Design the right wing panel of a 1,200 mm drone of up to 2 kg that cruises at 60 km/h, with x forward from the main spar, stations measured outboard from the centre plane and z up from the aircraft's datum. At station 64 it meets a root rib that runs from x 58 to -149, is 24 mm thick and set at 1.5 degrees; it holds a 10 mm spar at x 0 out to station 344 and a 6 mm spar at x -55 out to 218, both with undersides at z 83, a 12 mm rotor boom along x at station 206, z 76, and a servo of 23 × 8 × 22 mm with its arm at x 7, station 391. The rib's 1.2 mm flange lines the panel's underside out to station 80; just outboard of the rib lie a 26 × 7 mm wing connector at x -29 and the tab of the wing screw at x 26, and a saddle 15.2 mm wide joins the boom to the spars from x -62 to 9. An aileron fills stations 270 to 520, on a 0.7 mm hinge strip through x -64 at station 400, swept forward 5.5 degrees. It carries 39 N in a pull-up or 10 N from each of two rotors, and 3,000 are made a year.

Two spars take the bending out to station 344 and a third takes it on from there, so the panel has to hold its shape, bond to them and stay light. Without the third, the foam beyond station 344 would carry the pull-up alone: 16 N at 115 mm is 1.8 N·m, which puts 0.45 MPa on a section of 42,000 mm⁴, and bead foam of 30 g/l crushes near 0.2 MPa. The third spar is a 6 × 4 mm carbon tube at x -30 from station 220 to 500 with its underside at z 83, in a groove that keeps 3 mm of foam on either side through the hollows beyond station 352. The 1.8 N·m puts 106 MPa on the tube, a fraction of what carbon stands, and past its end 5 N at 43 mm leaves about 0.1 MPa on the foam. I ask the spars' designer for this tube, 280 mm long and 7 g, one for each wing. Behind the main spar the foam stays solid from station 220 to 352, save a channel for the servo's lead from x -18 to -9, up to z 88 and out to station 270. There the main and the third spar lap by 124 mm, and the 1.8 N·m passes between them at up to 0.7 N/mm: that is 0.12 MPa under the 6 mm tube in solid foam, but would be about 1.5 MPa in bending on the skins of a hollow. The filling adds 2 g. I mould it in bead foam, parted on the chord.

The chord falls from 204 mm to 131 mm at station 520, at about 12 percent thickness, and ends in a raked round tip. With the body's width the pair gives 0.189 m², so 2 kg at 60 km/h needs a lift coefficient of 0.61. The trailing edge is 2.4 mm thick, because beads don't fill a sharper one.

Everything sinks in from below: spar grooves, boom groove, lead channels and servo pocket. The top skin stays whole and the mould opens straight. At the boom the nose would overhang a flat-topped fairing by 6 mm and lock in the mould, so the fairing's top rises from z 80.5 to 86 between x 44 and 54. That is just over the nose's foremost line, at z 85.4, and fills the wedge. Seven hollows beside and beyond the spars save foam and leave 3.6 mm of skin over them; shallow seats take glued covers that close them. The upper half of the boom's fairing is moulded on. A slot 0.8 mm high in the aileron's gap takes the hinge strip and needs a slide.

The model, in CadQuery:

```python
"""Wing right."""

import math
import cadquery as cq

GLUE = 0.05  # bond line
DRAFT = 2
STUB = [(28, 66, -192, 26), (43, 63, -174, 27), (52, 60, -158, 25), (60, 58, -149, 24)]  # wing root fillet, rows as WING
WING = [
    (64, 58, -146, 24), (100, 57, -132, 23), (150, 56, -122, 22), (206, 54, -115, 21), (300, 52, -106, 20),
    (400, 50, -97, 18), (480, 48, -89, 16), (520, 46, -85, 14), (545, 41, -82, 13), (567, 29, -79, 10),
    (585, 6, -75, 7), (595, -26, -72, 4), (600, -60, -70, 2)]
WING_Z, INCIDENCE, CAMBER = 84, 1.5, 0.25  # camber as a share of the thickness
TRAILING_EDGE = 2.4
SPAR_FLOOR = 83  # underside of the spars
SPARS = [(0, 10, 344), (-55, 6, 218)]  # x, diameter, outer end
OUTER_SPAR = (-30, 6, (220, 500))  # x, diameter, both ends; it laps the main spar in solid foam
WING_SKIN = 3.6
COVER_TILT = 1
COVER_SEAT = 81
STRIP_SEAT = 82
WING_BAYS = [((-88, -63), (84, 192)), ((10, 34), (84, 192)), ((17, 32), (220, 352)),
             ((-46, -36), (357, 420)), ((-24, -12), (357, 420)), ((-24, -8), (425, 510)), ((-3, 26), (403, 510))]  # x and y
SPAR_COVER = [(-92, 80), (38, 80), (38, 198), (-92, 198)]
SPAR_STRIP = [(-56, 214), (36, 214), (36, 357), (-8, 357), (-8, 398), (32, 398), (30, 514), (-42, 514), (-56, 380)]  # round the servo
LEAD_SLIT = (10, 13)
SHOE, SHOE_T, SHOE_PROUD = (49, 80), 1.2, 0.3  # root plate and root rib line the underside of the joint between these y
PLUG_X = -29
PLUG = (26, 7)
LOCK_X, LOCK_Y, LOCK_Z = 26, 70, 84  # wing screw
AILERON_SPAN, AILERON_SWEEP = (270, 520), 5.5
BOOM_Y = 206
BOOM_Z = 76
BOOM_D = 12
POD_REAR, POD_FRONT, POD_R, SOCKET_R = -131, 54, 11.5, 9
WIRE_SLOT = (-49, -8)  # in the top of the boom
SADDLE = (-62, 9, 7.6)
HINGE_GAP = 1.2
HINGE_LEAF = (5, 0.7)
ARM_Y = -2.4
SERVO_HALF = 4
AILERON = dict(hinge=cq.Location((-64, 400, 85.3), (0, 0, 1), -AILERON_SWEEP), servo=(72, -2), seat=-4.6, strip=(-126, 116), overrun=0.2)


def tan(degrees):
    return math.tan(math.radians(degrees))


def slab(x, y, z):
    """A box between limits."""
    middle = (sum(x) / 2, sum(y) / 2, sum(z) / 2)
    return cq.Workplane("XY", origin=middle).box(abs(x[1] - x[0]), abs(y[1] - y[0]), abs(z[1] - z[0]))


def rod(start, end, d):
    """A cylinder from point to point."""
    way = cq.Vector(*end) - cq.Vector(*start)
    return cq.Workplane(obj=cq.Solid.makeCylinder(d / 2, way.Length, cq.Vector(*start), way))


def placed(body, location):
    return cq.Workplane(obj=body.val().moved(location))


def two_sided(points):
    """A half outline of (along, across) closed by its mirror image."""
    return [*points, *((a, -b) for a, b in reversed(points))]


def even(rows, count):
    """Rows at even steps, on curves through the given ones that never overshoot them."""
    steps = [math.hypot(b[0] - a[0], max(abs(v - u) for u, v in zip(a[1:3], b[1:3]))) for a, b in zip(rows, rows[1:])]
    rates = [[(v - u) / h for u, v in zip(a, b)] for a, b, h in zip(rows, rows[1:], steps)]
    slopes = [rates[0], *([2 * p * q / (p + q) if p * q > 0 else 0 for p, q in zip(a, b)] for a, b in zip(rates, rates[1:])), rates[-1]]
    out = []
    for i in range(count):
        s, k = i * sum(steps) / (count - 1), 0
        while k < len(steps) - 1 and s > steps[k]:
            s, k = s - steps[k], k + 1
        t, h = s / steps[k], steps[k]
        out.append([(1 + 2 * t) * (1 - t) ** 2 * a + t * (1 - t) ** 2 * h * p + t * t * (3 - 2 * t) * b + t * t * (t - 1) * h * q
                    for a, b, p, q in zip(rows[k], rows[k + 1], slopes[k], slopes[k + 1])])
    return out


def airfoil_points(y, nose, tail, thick, camber=0.0, z=0.0, incidence=0.0, edge=TRAILING_EDGE):
    """A NACA four-digit section across y, from the trailing edge along the underside and back over the top."""
    points = []
    for k in range(-10, 11):
        u = (k / 10) ** 2
        half = 5 * thick * (0.2969 * u ** 0.5 - 0.126 * u - 0.3516 * u ** 2 + 0.2843 * u ** 3 - 0.1036 * u ** 4) + edge / 2 * u
        x = nose + (tail - nose) * u
        points.append(cq.Vector(x, y, z + x * tan(incidence) + 4 * camber * thick * u * (1 - u) + math.copysign(half, k)))
    return points


def wing_section(*row):
    """The section as a wire, with a blunt trailing edge."""
    points = airfoil_points(*row, CAMBER, WING_Z, INCIDENCE)
    return cq.Wire.assembleEdges([
        cq.Edge.makeSpline(points, parameters=list(range(21))),
        cq.Edge.makeLine(points[-1], points[0])])


def shoe_section(y, low, high):
    """A band along the underside of the wing's root, between two heights over it."""
    under, over = (airfoil_points(y, *STUB[-1][1:], CAMBER, WING_Z + rise, INCIDENCE)[1:9] for rise in (low, high))
    return cq.Wire.assembleEdges([
        cq.Edge.makeSpline(under, parameters=list(range(8))),
        cq.Edge.makeLine(under[-1], over[-1]),
        cq.Edge.makeSpline(over, parameters=list(range(8))),
        cq.Edge.makeLine(over[0], under[0])])


def shoe_seat(start, end):
    section = shoe_section(start, -2, SHOE_T - SHOE_PROUD + GLUE)
    return cq.Workplane(obj=cq.Solid.extrudeLinear(section, [], cq.Vector(0, end - start, 0)))


def spar_z(d):
    return SPAR_FLOOR + d / 2


def arch(x, z, d, floor, span):
    """A groove along y with a round top, open down to floor."""
    return rod((x, span[0], z), (x, span[1], z), d).union(slab((x - d / 2, x + d / 2), span, (floor, z)))


ALONG_Y = cq.Location(cq.Plane((0, 0, 0), (1, 0, 0), (0, 1, 0)))  # a piece's z outboard
COVER_PLANE, STRIP_PLANE = (cq.Plane(cq.Location((0, 0, seat), (0, 1, 0), COVER_TILT)) for seat in (COVER_SEAT, STRIP_SEAT))


def servo_place(link):
    return cq.Location((link["servo"][0], ARM_Y, link["servo"][1])) * ALONG_Y


def servo_pocket():
    """Room for a servo that lies on its side, open toward its arm."""
    pocket = cq.Workplane()
    for x, z in (((-6.1, 17.1), (-29.1, -6)), ((-10.6, 21.6), (-13.1, -10.9)), ((-11, 12), (-7, 4))):
        pocket = pocket.union(slab(x, (-SERVO_HALF, 15), z))
    return pocket


def hinge_slot(link):
    """The slot for the hinge strip, on the fixed side."""
    (reach, thick), (start, end) = HINGE_LEAF, link["strip"]
    slot = slab((0, reach + 0.2), (start - link["overrun"], end + link["overrun"]), (-thick / 2 - GLUE, thick / 2 + GLUE))
    return placed(slot, link["hinge"])


def behind_hinge(link, start, span):
    """All that lies behind start, measured from the hinge line, between two stations."""
    room = placed(slab((-80, start), (-300, 300), (-20, 20)), link["hinge"])
    return room.intersect(slab((-700, 100), span, (-50, 150)))


def wing_panel():
    return cq.Workplane(obj=cq.Solid.makeLoft([wing_section(*row) for row in even(WING, 32)]))


def pod_profile():
    """Half of the boom fairing's outline: x and radius."""
    return [(POD_REAR, 0), (POD_REAR, SOCKET_R), (POD_REAR + 8, POD_R), (POD_FRONT - 10, POD_R), (POD_FRONT, SOCKET_R), (POD_FRONT, 0)]


def wing_bays():
    """Hollows that leave a skin of even thickness over them."""
    bays = cq.Workplane()
    for x, y in WING_BAYS:
        rim = cq.Sketch().rect(x[1] - x[0], y[1] - y[0]).vertices().fillet(4)
        bays = bays.union(
            cq.Workplane("XY", origin=(sum(x) / 2, sum(y) / 2, COVER_SEAT - 1.5))
            .placeSketch(rim)
            .extrude(20, taper=DRAFT)
        )
    return bays.intersect(wing_panel().translate((0, 0, -WING_SKIN)))


def wing_grooves():
    """All that is sunk into the wing from below."""
    floor, root, wires, servo = BOOM_Z - 2, WING[0][0] - 1, SPAR_FLOOR + 9, SPAR_STRIP[2][1]
    grooves = cq.Workplane()
    for x, d, end in SPARS:
        grooves = grooves.union(arch(x, spar_z(d), d + 2 * GLUE, floor, (root, end + 0.5)))
    x, d, (start, end) = OUTER_SPAR
    grooves = grooves.union(arch(x, spar_z(d), d + 2 * GLUE, floor, (start - 0.5, end + 0.5)))
    for rim, seat in ((SPAR_COVER, COVER_PLANE), (SPAR_STRIP, STRIP_PLANE)):
        edge = cq.Workplane(seat).polyline(rim).close().offset2D(0.1, "intersection").val()
        grooves = grooves.union(cq.Workplane(obj=cq.Solid.extrudeLinear(edge, [], cq.Vector(0, 0, -7))))
    return (
        grooves
        .union(wing_bays())
        .union(shoe_seat(root, SHOE[1]))
        .union(slab((PLUG_X - PLUG[0] / 2 - 0.5, PLUG_X + PLUG[0] / 2 + 0.5), (root, root + 14), (floor, wires)))
        .union(slab(WIRE_SLOT, (root + 12, BOOM_Y + 9), (floor, wires)))
        .union(slab((WIRE_SLOT[0] + 5, WIRE_SLOT[1]), (root + 12, BOOM_Y - 50), (floor, wires + 2.5)))  # room for the leads' slack
        .union(slab((-16, -10), (BOOM_Y, BOOM_Y + 22), (floor, wires - 2)))  # servo lead
        .union(slab((-18, -9), (BOOM_Y + 14, BOOM_Y + 64), (floor, SPAR_FLOOR + 5)))  # and on to its plug
        .union(slab((LEAD_SLIT[0] - 2, LEAD_SLIT[1] + 2), (servo - 4, servo + 7), (floor, SPAR_FLOOR + 2)))
        .union(slab((SADDLE[0] - 0.1, SADDLE[1] + 0.1), (BOOM_Y - SADDLE[2] - 0.2, BOOM_Y + SADDLE[2] + 0.2), (floor, spar_z(SPARS[0][1]))))
        .union(rod((POD_REAR - 1, BOOM_Y, BOOM_Z), (POD_FRONT + 1, BOOM_Y, BOOM_Z), BOOM_D + 2 * GLUE))
        .union(slab((LOCK_X - 6, LOCK_X + 6), (root, LOCK_Y + 6), (floor, LOCK_Z + 6)))
        .union(placed(servo_pocket(), AILERON["hinge"] * servo_place(AILERON)))
    )


def make_wing_left():
    # the upper part of the boom fairing
    fairing = (
        cq.Workplane("XY", origin=(0, BOOM_Y, BOOM_Z))
        .polyline(two_sided(pod_profile()[1:-1])).close()
        .extrude(4.5)
    )
    # fills the wedge under the wing's nose, so that the mould opens; trimmed at POD_FRONT below
    wedge = (
        cq.Workplane("XY", origin=(0, BOOM_Y, BOOM_Z + 4))
        .polyline(two_sided([*pod_profile()[3:5], (POD_FRONT + 1, SOCKET_R - 1)])).close()
        .extrude(6)
    )
    hump = (
        cq.Workplane("XY", origin=(0, BOOM_Y, BOOM_Z + 4.4))
        .polyline([(POD_REAR, 0), (POD_REAR, 5), (POD_REAR + 8, 7.5), (POD_REAR + 20, 7.5), (POD_REAR + 50, 2), (POD_REAR + 50, 0)]).close()
        .revolve(180, (0, 0, 0), (1, 0, 0))
    )
    return (
        wing_panel()
        .union(fairing)
        .union(wedge)
        .union(hump)
        .cut(slab((POD_FRONT, POD_FRONT + 5), (BOOM_Y - SOCKET_R, BOOM_Y + SOCKET_R), (BOOM_Z, BOOM_Z + 20)))
        .cut(behind_hinge(AILERON, HINGE_GAP, AILERON_SPAN))
        .cut(wing_grooves())
        .cut(hinge_slot(AILERON))
    )


result = make_wing_left().mirror("XZ")
```
